On a robot's deck, a slim support holds a video aerial upright in rain and must not screen its radio waves. Measured up from the floor of the 22 mm socket that it stands in, the socket's mouth is at 36 mm and an M6 set screw presses on it at 12 mm; the aerial, 14 mm across, starts at 72 mm with a 3 mm lead below it, and a protective tube of 46 mm outside and 40 mm bore sits at 114 mm and reaches 202 mm. Allow for a 100 N knock at the top of the tube, and for 100 supports a year.

Polycarbonate passes radio waves and is tough enough for knocks. For 100 a year it is turned from both ends, without a mould.

The shank is 21.9 mm across to slide into the socket, and an 8 mm bore takes the lead. A 100 N knock acts 166 mm above the socket's mouth: 16.6 N·m on that section gives about 16 MPa, roughly a quarter of the plastic's strength.

Above the socket the stem widens to a 50 mm cup. It overhangs the tube by 2 mm all round and gives its edge a full seat. A 39.8 mm spigot, 12 mm high, centres the tube and offers a long glued joint against rain. The upper bore is 14.25 mm and holds the lowest 54 mm of the aerial, so the aerial stands upright without touching the tube.

CAD program (FreeCAD, mm):

```python
"""Post stem. The floor of its socket is at z = 42, so heights above that floor are z - 42."""

import FreeCAD as App
import Part
from FreeCAD import Vector

POST_STEM_D = 22
POST_SOCKET = 42
POST_CUP_D = 50
POST_CUP = (104, 156)
POST_TUBE_D = 46
POST_BORE = 8


def corners(section):
    """The (r, z) corners of a turned section that is given as (diameter, z) or (diameter, z, chamfer)."""
    points, out = [Vector(row[0] / 2, 0, row[1]) for row in section], []
    for k, (row, here) in enumerate(zip(section, points)):
        near = (points[k - 1], points[(k + 1) % len(points)])
        out += [here + (other - here).normalize() * row[2] for other in near] if len(row) > 2 else [here]
    return [(p.x, p.z) for p in out]


def half_section(section):
    """The face to revolve about z."""
    points = [Vector(r, 0, z) for r, z in corners(section)]
    return Part.Face(Part.makePolygon(points + [points[0]]))


POST_WALL, POST_LAP, AERIAL_D = 3, 12, 14
POST_SPIGOT_D = POST_TUBE_D - 2 * POST_WALL
POST_STEM_SECTION = [
    (POST_BORE, POST_SOCKET), (POST_STEM_D - 0.1, POST_SOCKET, 1), (POST_STEM_D - 0.1, POST_CUP[0] - 4), (40, POST_CUP[0] + 2), (POST_CUP_D, POST_CUP[1] - 8),
    (POST_CUP_D, POST_CUP[1], 1.5), (POST_SPIGOT_D - 0.2, POST_CUP[1]), (POST_SPIGOT_D - 0.2, POST_CUP[1] + POST_LAP, 1), (AERIAL_D + 0.25, POST_CUP[1] + POST_LAP),
    (AERIAL_D + 0.25, POST_CUP[0] + 10), (POST_BORE, POST_CUP[0] + 10)]

stem = half_section(POST_STEM_SECTION).revolve(Vector(0, 0, 0), Vector(0, 0, 1), 360)

result = stem
Part.show(result)
```
